Design the carrier on which the robot's battery slides in and out through the rear. Datum: centreline, battery middle, top of the chassis floor it slides on; y runs rearward.

- Pack: 172 wide, 310 long, 130 high, 8.5 kg, on a pad that is 2 mm thick under load.
- Doorway: 180 wide. The door's inner face is at y = 282.5, and the carrier belongs to the door.
- Two hold-down straps, 25 wide, stand at x = ±62. Their feet have M4 clearance holes at y = ±168.
- Two guide pins seat on faces at y = -183, x = ±62, 19.5 above the floor, each with an M5 screw from behind. They carry the front end, about 50 N.
- The power socket fills x = ±42 from y = -190 to -157, from 20 above the floor upward.

Indoor use, dusty, 40 °C. 150 a year.

The carrier has to pass the doorway, hold the pack sideways and join the door for good. I make it a channel, laser-cut and bent from 2 mm aluminium 5052, which bends and welds well, and weld it to the door.

It is 177 wide outside, so 1.5 mm is free each side in the doorway, and 173 inside, 0.5 mm clear of the pack each side. The walls are 30 high. It runs 460.5 mm from y = -178 to the door.

Two tabs, 28 wide, bend up from the same blank at the front and take the guide pins. Their inner edges are at x = ±48, 6 mm outside the socket. The strap studs press into 4 mm holes in the floor.

A window of 112 × 260 under the pack saves about 0.16 kg and leaves 30 mm of floor along each side to carry it. A second window lies behind the rear strap feet.

The part in CadQuery (millimetres):

```python
"""Battery tray. A channel that slides on the tub's floor, z = 0."""

import cadquery as cq


def four(x, y, at=(0, 0)):
    """The corners of a pattern, x and y to each side of a point."""
    return [(at[0] + i * x, at[1] + k * y) for i in (-1, 1) for k in (-1, 1)]


SIDES = (1, -1)
CLEAR = {3: 3.4, 4: 4.5, 5: 5.5, 6: 6.6, 8: 9}
TUB_T = 2.5
TUB_Z = 44
FLOOR_Z = TUB_Z + TUB_T
WALL_Y = 285  # outer face of the door
DOOR_Y = WALL_Y - TUB_T  # inner face of the door, and of the front wall
BATTERY_W = 172
BATTERY_L = 310
TRAY_T = 2
TRAY_H = 30
TRAY_NOSE = -178
STRAP_X = 62
STRAP_FOOT = 175
STRAP_STUDS = four(STRAP_X, STRAP_FOOT - 7)
NOSE_PIN_X, NOSE_PIN_Z, NOSE_TAB_W, NOSE_TAB_Y = 62, 66, 28, TRAY_NOSE - 5
NOSE_PINS = [(s * NOSE_PIN_X, NOSE_PIN_Z) for s in SIDES]


def shifted(points, by):
    return [(x + by[0], y + by[1]) for x, y in points]


def block(x, y, z):
    """A box between two values on each axis."""
    return (
        cq.Workplane("XY")
        .box(x[1] - x[0], y[1] - y[0], z[1] - z[0], centered=False)
        .translate((x[0], y[0], z[0]))
    )


def span(width, middle=0):
    return middle - width / 2, middle + width / 2


# The sheet is bent with an inside radius of one thickness.
inside = BATTERY_W + 1
channel_y = (TRAY_NOSE, DOOR_Y)
tray = (
    block(span(inside + 2 * TRAY_T), channel_y, (0, TRAY_H))
    .edges("|Y and <Z")
    .fillet(2 * TRAY_T)
    .cut(block(span(inside), channel_y, (TRAY_T, TRAY_H)).edges("|Y and <Z").fillet(TRAY_T))
)

for x, _ in NOSE_PINS:
    tab_x = span(NOSE_TAB_W, x)
    tab = (
        block(tab_x, (NOSE_TAB_Y, TRAY_NOSE), (0, TRAY_H))
        .edges("|X and <Y and <Z")
        .fillet(2 * TRAY_T)
        .cut(
            block(tab_x, (NOSE_TAB_Y + TRAY_T, TRAY_NOSE), (TRAY_T, TRAY_H))
            .edges("|X and <Y and <Z")
            .fillet(TRAY_T)
        )
    )
    tray = tray.union(tab)

pin_holes = (
    cq.Workplane("XZ", origin=(0, NOSE_TAB_Y, 0))
    .pushPoints(shifted(NOSE_PINS, (0, -FLOOR_Z)))
    .circle(CLEAR[5] / 2)
    .extrude(-TRAY_T)
)
tray = tray.cut(pin_holes)

for y in (span(BATTERY_L - 50), (STRAP_FOOT + 10, DOOR_Y - 20)):
    tray = tray.cut(block(span(BATTERY_W - 60), y, (0, TRAY_T)).edges("|Z").fillet(15))

stud_holes = cq.Workplane("XY").pushPoints(STRAP_STUDS).circle(4 / 2).extrude(TRAY_T)
result = tray.cut(stud_holes)
```
